All the drives and controls of a tube laser, 21 kg of them, are built up on a bench and then slid into a cabinet on one panel.

Datum: the cabinet's right inner wall as seen from its door (x, running to the left) and floor (z), in mm.
- Inside: 596 wide, 1,368 high. Side walls have 5.5 mm holes at z 245, 695 and 1145, 52 from the rear wall.
- Units' backs lie 26 from the rear wall. Cable slots in that wall, at z 50–130 and 1255–1335, stay clear.
- M5 lugs, x (z, z): 98, 218, 338 (238, 522); 428, 508 (958, 1162); 468 (218, 382), (408, 632); 178, 383, 468 (703, 837); 548 (458, 582), (708, 832); 293 (690.5, 849.5); 128 (948, 1172); 298 (973, 1147). Earth bar: 34, 162 (190).
- Circuit board, M3: 33, 93 (725, 815).
- Backs must be earthed through the panel.
- 60 a year.

Once the panel is in, nobody can reach behind it, so every fixing must work from the front. That calls for threads in the panel itself: 5 mm steel gives an M5 screw six turns, and no nuts are needed.

It is laser cut, bent once along each side, tapped, and zinc plated. Plating rather than paint keeps the surface conductive, so each unit is bonded to earth where it sits.

The two flanges reach 40 mm forward of the mounting face. The panel is 594 mm wide over them, which leaves 1 mm on each side between the cabinet's walls. At the full 596 mm there would be no play for paint or for the bends' tolerance, and the panel could jam on its way in. Three M5 threads in each take screws from outside the cabinet, which draw the thin walls in against the flanges. The flanges also stiffen the panel's long edges against the drives' weight.

It runs from z 170 to 1220. That covers every lug and leaves 40 mm above the lower cable slot and 35 mm below the upper one. Behind it 21 mm stay free, so screw tips don't touch the rear wall.

The model, in CadQuery:

```python
"""Mounting panel, drawn in the machine's coordinates.

The brief's datum lies at x = -568 and z = 630, and the cabinet's rear wall at y = 642.
y runs toward the door; seen from there, x runs to the left.
"""

import cadquery as cq

SHEET = 2
CABINET_X = (-570, 30)
PANEL_Y, PANEL_Z, PANEL_T, PANEL_LIP = 668, (800, 1850), 5, 40
PANEL_PLAY = 1  # on each side, for paint and the bends' tolerance
EARTH_AT = (-470, 820)
EARTH_LUG = 64
MODULES = {  # x and z of the middle; width, height, depth
    "Feed drive": (-470, 1010, 95, 250, 200),
    "Rear chuck drive": (-350, 1010, 90, 250, 190),
    "Front chuck drive": (-230, 1010, 90, 250, 190),
    "Cross drive": (-140, 1690, 55, 170, 175),
    "Height drive": (-60, 1690, 55, 170, 175),
    "Main breaker": (-100, 930, 75, 130, 80),
    "Mains filter": (-100, 1150, 70, 190, 90),
    "Contactor": (-100, 1400, 55, 100, 100),
    "Power fuses": (-20, 1400, 54, 90, 75),
    "Auxiliary fuses": (-20, 1150, 54, 90, 75),
    "Safety relay": (-185, 1400, 45, 100, 115),
    "Power supply": (-275, 1400, 65, 125, 125),
    "Bus terminal": (-390, 1400, 120, 100, 70),
    "Controller": (-440, 1690, 150, 190, 80),
    "Height controller": (-270, 1690, 110, 140, 60),
}
BOARD_AT = (-505, 1400)
BOARD_HOLES = (30, 45)
EAR = 24


def both(half, middle=0):
    return (middle - half, middle + half)


def four(u, v, middle=(0, 0)):
    return [(middle[0] + a, middle[1] + b) for a in both(u) for b in both(v)]


def row(count, pitch):
    return [(k - (count - 1) / 2) * pitch for k in range(count)]


def earth_screws():
    return [(x, EARTH_AT[1]) for x in both(EARTH_LUG, EARTH_AT[0])]


def ears(module):
    x, z, _, h, _ = module
    return [(x, b) for b in both(h / 2 + EAR - 7, z)]


CABINET_IN = (CABINET_X[0] + SHEET, CABINET_X[1] - SHEET)


def panel_screws():
    return [(PANEL_Y + PANEL_LIP - 14, sum(PANEL_Z) / 2 + z) for z in row(3, 450)]


def board_screws():
    return four(*BOARD_HOLES, BOARD_AT)


def make_mounting_panel():
    x0, x1 = CABINET_IN[0] + PANEL_PLAY, CABINET_IN[1] - PANEL_PLAY
    back, front = PANEL_Y - PANEL_T, PANEL_Y + PANEL_LIP
    panel = (
        cq.Workplane("XY", origin=(0, 0, PANEL_Z[0]))
        .polyline([
            (x0, front), (x0, back), (x1, back), (x1, front),
            (x1 - PANEL_T, front), (x1 - PANEL_T, PANEL_Y),
            (x0 + PANEL_T, PANEL_Y), (x0 + PANEL_T, front),
        ])
        .close()
        .extrude(PANEL_Z[1] - PANEL_Z[0])
    )
    # bends: inside, then outside
    panel = panel.edges("|Z").edges("<<Y[1]").fillet(PANEL_T)
    panel = panel.edges("|Z").edges("<Y").fillet(2 * PANEL_T)

    face = cq.Workplane("XZ", origin=(0, PANEL_Y, 0))
    m5 = [p for module in MODULES.values() for p in ears(module)] + earth_screws()
    side = cq.Workplane("YZ", origin=(x0, 0, 0))
    return (
        panel
        .cut(face.pushPoints(m5).circle(5 / 2).extrude(PANEL_T))
        .cut(face.pushPoints(board_screws()).circle(3 / 2).extrude(PANEL_T))
        .cut(side.pushPoints(panel_screws()).circle(5 / 2).extrude(x1 - x0))
    )


result = make_mounting_panel()
```
